A dinosaur's head nods 15.5° each way on a level cross axis, and this skin must cover the joint from above and at the sides, outdoors, without a visible gap. Behind, it meets the neck's skin on an upright plane 200 mm behind the axis, about 520 wide and reaching from 417 below the axis to 310 above; in front it is glued to the head and throat on a rounded seat about the axis, 480 mm in radius at the centre plane and closing in toward the sides. From 145 mm below the axis downward, between 122 ahead and 182 behind, a removable panel takes its place; the motor can spare some tens of N m for bending the skin, and 30 sleeves are made a year.

The nod moves skin that lies 425 mm above the axis by 425 x 0.27 = 115 mm. Foam at full thickness would fight that, so the spare length has to be moulded in. I pour self-skinning foam and thin it to 10 mm from 110 mm ahead of the axis to 170 behind.

Three inward pleats cross this zone. They are 58 mm deep on top, which stores 3 x 2 x 58 = 348 mm, about three times the stretch. At the sides, near the height of the axis, the skin hardly moves and 34 mm is enough. Each pleat shows outside as a 4 mm crease, which reads as a neck fold.

The rear edge keeps a thick wall, about 40 to 90 mm, for a broad glue face. The front edge follows the rounded seat. The bending torque, which I put at about 20 N m, still has to be measured.

CAD program (CadQuery, mm):

```python
"""Nape sleeve, placed as on the whole figure: the head's axis runs along x at y = -1600, z = 2040; the head lies toward -y, and z is up."""

import math
import cadquery as cq

PITCH_Y = -1600
PITCH_Z = 2040


def polar(radius, angle):
    return radius * math.cos(math.radians(angle)), radius * math.sin(math.radians(angle))


BODY_ROWS = [
    (-1900, 283, 1590, 1980, 2490, 1.8, 2.1), (-1780, 280, 1605, 1960, 2486, 1.8, 2.1), (-1640, 278, 1617, 1930, 2474, 1.7, 2.1), (-1500, 268, 1638, 1920, 2418, 1.7, 2.1),
    (-1380, 260, 1620, 1920, 2345, 1.9, 2.1), (-1230, 268, 1560, 1915, 2312, 2.1, 2.1)]
THROAT_RELIEF = [
    (15, 22, [(-1850, 1810), (-1766, 1880), (-1680, 1908), (-1570, 1868), (-1430, 1825), (-1280, 1805)]),  # folds
    (-11, 20, [(-1790, 1800), (-1690, 1850), (-1570, 1815), (-1400, 1765)]),
    (13, 22, [(-1800, 1745), (-1690, 1790), (-1560, 1760), (-1430, 1715)]),
    (-13, 20, [(-1950, 1650), (-1800, 1690), (-1620, 1705)]),
    (12, 24, [(-1880, 1625), (-1700, 1655), (-1540, 1675)]),
    (-10, 22, [(-1750, 1985), (-1620, 1965), (-1450, 1900), (-1300, 1850)]),
    (-12, 26, [(-1400, 1720), (-1280, 1640), (-1130, 1560)])]
BODY_WRINKLES = [(-1760, -1020, 84, 3.5)]
SCALE_RISE = 0.15  # height of a scale, as a share of its radius
NAPE_ROOM = [(-2100, 230, 1650, 1980, 2425), (-1600, 220, 1664, 1960, 2385), (-1400, 206, 1668, 1935, 2260)]
NAPE_SCARF = (480, 305)
GLUE_LINE = 0.04
SLACK_WALL = 10
CREASE = 4
SLACK_START, SLACK_END = -1710, -1430  # in y
PLEATS = (-1650, -1570, -1490)  # in y
PLEAT_DEPTH = (34, 45, 58)  # at the sides, below and above
SEAM_Z = 1895
PANEL_RIM = 12  # the lower half of the sleeve's slack is a piece of its own, with so much of the thick wall at each end
WIDE = (-4000, 4000)


def blend(rows, s):
    """The row at s, on curves that pass through the given rows and never overshoot them."""
    k = min(max(sum(r[0] <= s for r in rows) - 1, 0), len(rows) - 2)

    def rate(i):
        i = min(max(i, 0), len(rows) - 2)
        a, b = rows[i], rows[i + 1]
        return [(v - u) / (b[0] - a[0]) for u, v in zip(a, b)]

    def slope(i):
        return [2 * p * q / (p + q) if p * q > 0 else 0 for p, q in zip(rate(i - 1), rate(i))]

    h = rows[k + 1][0] - rows[k][0]
    t = (s - rows[k][0]) / h
    return [(1 + 2 * t) * (1 - t) ** 2 * a + t * (1 - t) ** 2 * h * p + t * t * (3 - 2 * t) * b + t * t * (t - 1) * h * q
            for a, b, p, q in zip(rows[k], rows[k + 1], slope(k), slope(k + 1))]


def spread(points, count, pace=None):
    """count + 1 points at even steps along a line of points."""
    run = [0]
    for k, (a, b) in enumerate(zip(points, points[1:])):
        run.append(run[-1] + math.dist(a, b) * (pace[k] if pace else 1))
    spots, i = [], 0
    for k in range(count + 1):
        s = run[-1] * k / count
        while i < len(run) - 2 and run[i + 1] <= s:
            i += 1
        spots.append([u + (v - u) * (s - run[i]) / (run[i + 1] - run[i]) for u, v in zip(points[i], points[i + 1])])
    return spots


def oval(half, low, mid, high, above, below, count):
    """count points round a section, from the middle of its low side."""
    side, pace = [], []
    for k in range(121):
        s, c = math.sin(k * math.pi / 120), -math.cos(k * math.pi / 120)
        n, h = (above, high - mid) if c > 0 else (below, mid - low)
        r = (abs(s) ** n + abs(c) ** n) ** (-1 / n)
        side.append((half * r * s, mid + h * r * c))
        pace.append(min(max(4 * h / (high - low) - 0.3, 4 * r * s - 2.2, 0.35), 1))  # fewer points on a side that is nearly flat
    side = spread(side, count // 2, pace)
    return [(a, b) for a, b in side] + [(-a, b) for a, b in side[-2:0:-1]]


def stations(ring, start, end):
    """Places of the sections ring(s), so close that the scales on them are about as long as wide."""
    places = [start + (end - start) * k / 60 for k in range(61)]
    rings = [ring(s) for s in places]
    steps = [sum(map(math.dist, a, b)) / len(a) / max(2 * sum(map(math.dist, a, a[1:])) / len(a), 10) for a, b in zip(rings, rings[1:])]
    return [s for s, in spread([(s,) for s in places], round(sum(steps)), steps)]


def off_line(p, line):
    """The distance from p to a line of points."""
    best = math.dist(p, line[0])
    for a, b in zip(line, line[1:]):
        t = min(max(sum((w - u) * (v - u) for u, v, w in zip(a, b, p)) / math.dist(a, b) ** 2, 0), 1)
        best = min(best, math.dist(p, [u + (v - u) * t for u, v in zip(a, b)]))
    return best


def cross_ring(y, count, relief=(), wrinkles=(), wall=0):
    """Points round the figure at y with its relief and wrinkles, or round the room behind its wall."""
    ring = oval(*blend(BODY_ROWS, y)[1:], count)
    lift = [-wall] * count
    for height, width, line in relief:
        box = [(min(v) - 3 * width, max(v) + 3 * width) for v in zip(*line)]
        for k, (_, z) in enumerate(ring):
            if all(lo < v < hi for v, (lo, hi) in zip((y, z), box)):
                lift[k] += height * math.exp(-(off_line((y, z), line) / width) ** 2)
    for start, end, pitch, depth in wrinkles:
        if start < y < end:
            for k in range(count):
                turn, phase = math.tau * k / count, math.tau * y / pitch
                fade = math.sin(math.pi / 2 * min((y - start) / pitch, (end - y) / pitch, 1)) ** 2
                lift[k] += depth * fade * math.sin(phase + 1.2 * math.cos(3 * turn) * math.sin(phase / 4) + 2 * math.cos(2 * turn))
    ways = [(q[1] - p[1], p[0] - q[0]) for p, q in zip(ring[-1:] + ring[:-1], ring[1:] + ring[:1])]
    return [(x + h * u / math.hypot(u, v), y, z + h * v / math.hypot(u, v)) for (x, z), h, (u, v) in zip(ring, lift, ways)]


def facet(points):
    return cq.Face.makeFromWires(cq.Wire.makePolygon(points, close=True))


def skinned(rings, rise=0):
    """A solid through rings of points, of which each gives every other one, turn about. It is paved with six-sided scales, each rising to its crown."""
    count, last = len(rings[0]), len(rings) - 1
    crowns = {(i, j) for i in range(1, last) for j in range(3 * (i % 2), count, 6)}
    faces = [facet(rings[i][i % 2::2]) for i in (0, last)]
    for i, ring in enumerate(rings):
        middle = cq.Vector(*map(sum, zip(*ring))) * (1 / count)
        for j in range(i % 2, count, 2):
            if (i, j) in crowns:
                rim = [cq.Vector(*rings[i + a][(j + b) % count]) for a, b in ((-1, -1), (-1, 1), (0, 2), (1, 1), (1, -1), (0, -2))]
                spans, crown = [rim[k] - rim[k + 3] for k in range(3)], cq.Vector(*ring[j])
                out = spans[0].cross(spans[1] + spans[2]) * (1 / (2 * math.sqrt(3) * max(span.Length for span in spans)))  # as long as the scale's smaller radius
                crown = crown + out * math.copysign(rise * (1 + 0.2 * math.sin(7 * i * i + j * j)), out.dot(crown - middle))
                faces += [facet([a, b, crown]) for a, b in zip(rim, rim[1:] + rim[:1])]
            for near in (i - 1, i + 1):
                corners = [(near, (j + 1) % count), (i, (j + 2) % count), (i, j)]
                if 0 <= near <= last and crowns.isdisjoint(corners):
                    faces.append(facet([rings[a][b] for a, b in corners]))
    return cq.Solid.makeSolid(cq.Shell.makeShell(faces))


def egg_arcs(half, low, mid, high):
    """The radii of the eight 45 degree arcs that make an egg-shaped hoop, from its bottom."""
    c = math.sqrt(0.5)
    (r0, r1), (r3, r2) = [((half * c - h * (1 - c)) / (2 * c - 1), (h * c - half * (1 - c)) / (2 * c - 1)) for h in (mid - low, high - mid)]
    return [r0, r1, r2, r3, r3, r2, r1, r0]


def egg(half, low, mid, high, each=9):
    """Points (x, z) round that shape."""
    points = [(0, low)]
    for k, r in enumerate(egg_arcs(half, low, mid, high)):
        (x, z), a = points[-1], k * math.pi / 4
        points += [(x + r * (math.sin(b) - math.sin(a)), z - r * (math.cos(b) - math.cos(a))) for b in (a + j * math.pi / 4 / each for j in range(1, each + 1))]
    return points[:-1]


def block(x, y, z):
    return cq.Solid.makeBox(x[1] - x[0], y[1] - y[0], z[1] - z[0], cq.Vector(x[0], y[0], z[0]))


def spheroid(at, radius, half):
    angles = [math.radians(a) for a in range(-81, 82, 9)]
    return skinned([[at.toWorldCoords((*polar(radius * math.cos(a), 5 * k + 1), half * math.sin(a))).toTuple() for k in range(72)] for a in angles])


def body_skin(start, end, count):
    """The scaled skin from start to end in y, with count / 6 scales round it."""
    places = stations(lambda y: cross_ring(y, count), start, end)
    return skinned([cross_ring(y, count, THROAT_RELIEF, BODY_WRINKLES) for y in places], SCALE_RISE)


def body_room(rows):
    return skinned([[(x, y, z) for x, z in egg(*size)] for y, *size in rows])


def pleat_ring(y, count, more=0):
    """Points (x, z) round the bottom of a pleat, or so much further in."""
    _, half, low, mid, high, *full = blend(BODY_ROWS, y)
    side, below, above = (depth + more for depth in PLEAT_DEPTH)
    return oval(half - side, low + below, min(mid, high - 2 * above), high - above, *full, count)


def slack_room():
    """The room behind the thin skin and its pleats."""
    count, step = 144, 20
    half, rings = CREASE / 2 + SLACK_WALL, []
    hollows = [hollow for hollow in THROAT_RELIEF if hollow[0] < 0]
    edges = [SLACK_START, *(y + s * (half + 1) for y in PLEATS for s in (-1, 1)), SLACK_END]
    for a, b in zip(edges[::2], edges[1::2]):
        rings += [cross_ring(y, count, hollows, BODY_WRINKLES, SLACK_WALL) for y, in spread([(a,), (b,)], round((b - a) / step))]
    for y in [y + s * half for y in PLEATS for s in (-1, 1)]:
        rings.append([(x, y, z) for x, z in pleat_ring(y, count, SLACK_WALL)])
    return skinned(sorted(rings, key=lambda ring: ring[0][1]))


def creases():
    """The gap inside each pleat, which shows as a crease in the skin."""
    return [
        cq.Workplane("XZ", origin=(0, y + CREASE / 2, 0))
        .rect(WIDE[1] - WIDE[0], WIDE[1] - WIDE[0])
        .polyline(pleat_ring(y - CREASE, 48)).close()
        .extrude(CREASE)
        .val()
        for y in PLEATS]


def slackened(room):
    """What is cut from the sleeve: its room before and behind the slack, the room in it, and the creases."""
    return [*room.cut(block(WIDE, (SLACK_START + 1, SLACK_END - 1), WIDE)).Solids(), slack_room(), *creases()]


def window_under(more=0):
    """From the widest line down, where the rain runs off its seams."""
    return block((-1000, 1000), (SLACK_START - PANEL_RIM - more, SLACK_END + PANEL_RIM + more), (0, SEAM_Z + more))


def window_seam():
    return window_under(GLUE_LINE).cut(window_under())


def nape_skin():
    """The sleeve and its panel."""
    scarf = spheroid(cq.Plane((0, PITCH_Y, PITCH_Z), normal=(1, 0, 0)), *NAPE_SCARF)
    beyond = block(WIDE, (-3000, PITCH_Y), WIDE).cut(scarf)
    skin = body_skin(BODY_ROWS[0][0], NAPE_ROOM[-1][0], 228)
    return skin.cut(*slackened(body_room(NAPE_ROOM)), *window_seam().Solids(), *beyond.Solids()).Solids()


result = cq.Workplane(obj=max(nape_skin(), key=lambda piece: piece.Volume()))
```
